Four of these join the tyres of a toy tractor to its axles, 400,000 a year. Distances along the axle, in mm from the toy's centre plane.

- The axle is 3 mm steel, reduced to 2.6 from 37 out to its end at 46, and knurled there. It turns in a housing whose face is at 24.6.
- The tyre is tough, slightly soft plastic with its outer face at 55. Its bore is 37.1 across down to 53.6, then 34.4 down to 50.8. This last part is a collar, 37.3 across its outside; behind it the tyre is hollow, 50 across. A slot 2.4 wide and 0.8 deep runs through the 34.4 part.
- The wheel must stay on under a 90 N pull, and pass about 115 N mm from tyre to axle.
- It carries up to 15 N, in sand and dust.
- The hub limits the axle's end play, and must reach its place without a gauge.
- It shows, and should look like a truck wheel in its own colour.

The hub has two grips to make, one on steel and one on the tyre. It is moulded in red PP.

On the axle it has a 2.52 mm bore, 9 mm long, pressed on the 2.6 mm knurl. The bore's floor stops on the axle's end, so a plain hand press sets the track. A tapered lead guides the axle in. The boss runs inward to 25.2 mm, 0.6 mm off the housing, and so limits end play.

On the tyre, a 34.48 mm seat fits the 34.4 mm bore tightly. Behind it a bead stands 0.5 mm proud of the bore's radius. The tyre stretches by 0.5/17.2 = 3% to pass it and closes again. A 2 mm key in the slot carries the torque, so the fit need not.

The dish with ten imitation nuts is for looks. The pull-off force remains to be tested.

The model, in CadQuery:

```python
"""Hub. Axis z, z = 0 on the rim's face."""

from math import radians, tan
import cadquery as cq

DRAFT = 1
TIGHT, LATCH = 0.08, 0.15  # interference of both grips, on the diameter; play between the tyre's seat and the bead
WIDTH = 110
HUB_R = 18.5
SEAT_R = 17.2
HUB_SUNK, RIM_T, NUTS, NUT_CIRCLE, RIM_NOTCHES = 0.2, 1.2, 10, 10.7, 40
SEAT_H, BEAD, GRIP = 2.8, 0.5, 9  # the tyre's seat, the hub's bead behind it, the hub's grip on its axle
AXLE_D = 3
AXLE_HALF = 46
END_D = 2.6
HUB_BOSS_D = 6
HUB_BOSS_X = 25.2
KEY_W = 2


def peg(z0, z1, d, angle=DRAFT):
    """A round boss from z0 to z1, narrowing by its draft."""
    high, base, way = abs(z1 - z0), cq.Vector(0, 0, z0), cq.Vector(0, 0, z1 - z0)
    if angle:
        return cq.Solid.makeCone(d / 2, d / 2 - high * tan(radians(angle)), high, base, way)
    return cq.Solid.makeCylinder(d / 2, high, base, way)


def ring(radius, count, shape):
    """Copies of a shape, evenly spaced on a circle about z."""
    return (
        cq.Workplane("XY")
        .polarArray(radius, 0, 360, count)
        .eachpoint(lambda loc: shape.moved(loc), useLocalCoordinates=True)
    )


face_x = WIDTH / 2 - HUB_SUNK
seat, catch, boss_end, grip = SEAT_R + TIGHT / 2, -RIM_T - SEAT_H - LATCH, HUB_BOSS_X - face_x, AXLE_HALF - GRIP - face_x

corners = [
    (0, -4.8), (3.3, -4.8), (3.5, -5.5), (7.3, -5.5), (7.8, -6.5), (12.5, -5.8), (15.3, -1), (16.8, 0), (HUB_R, 0),
    (HUB_R, -RIM_T), (seat, -RIM_T), (seat, catch), (SEAT_R + BEAD, catch), (SEAT_R + BEAD, catch - 0.4), (SEAT_R - 0.3, catch - 2.4),
    (16.1, catch - 2.4), (15.9, -3), (13.6, -8), (HUB_BOSS_D / 2 + 0.2, -8), (HUB_BOSS_D / 2 - 0.1, boss_end), (0, boss_end),
]
section = (
    cq.Sketch()
    .polygon(corners + corners[:1])
    .vertices(cq.NearestToPointSelector((12.5, -5.8, 0)))
    .fillet(4)
    .reset()
    .vertices(cq.NearestToPointSelector((HUB_R, 0, 0)))
    .fillet(0.5)
    .reset()
)
hub = cq.Workplane("XZ").placeSketch(section).revolve(360, (0, 0, 0), (0, 1, 0))

hub = (
    hub.cut(ring(NUT_CIRCLE, NUTS, peg(0, -6.9, 5, 3)))
    .union(ring(NUT_CIRCLE, NUTS, peg(-7, -5.2, 2.2, 5)))
    .cut(ring(5.5, NUTS, peg(-5, -6.1, 1.7, 5)))
    .cut(ring(16, RIM_NOTCHES, peg(0.1, -1, 1.3, 5)))
)

# key for the tyre, and the axle's bore: a tapered lead, then the grip, whose floor stops on the axle's end
key = (
    cq.Workplane("YX", origin=((16.5 + 17.8) / 2, 0, -RIM_T))
    .rect(KEY_W, 17.8 - 16.5)
    .extrude(-RIM_T - (catch - 0.3), taper=DRAFT)
)
hub = (
    hub.union(key)
    .cut(cq.Workplane(obj=peg(boss_end, grip, AXLE_D + 0.5)))
    .cut(cq.Workplane(obj=peg(grip, grip + GRIP, END_D - TIGHT, 0)))
)

result = hub
```
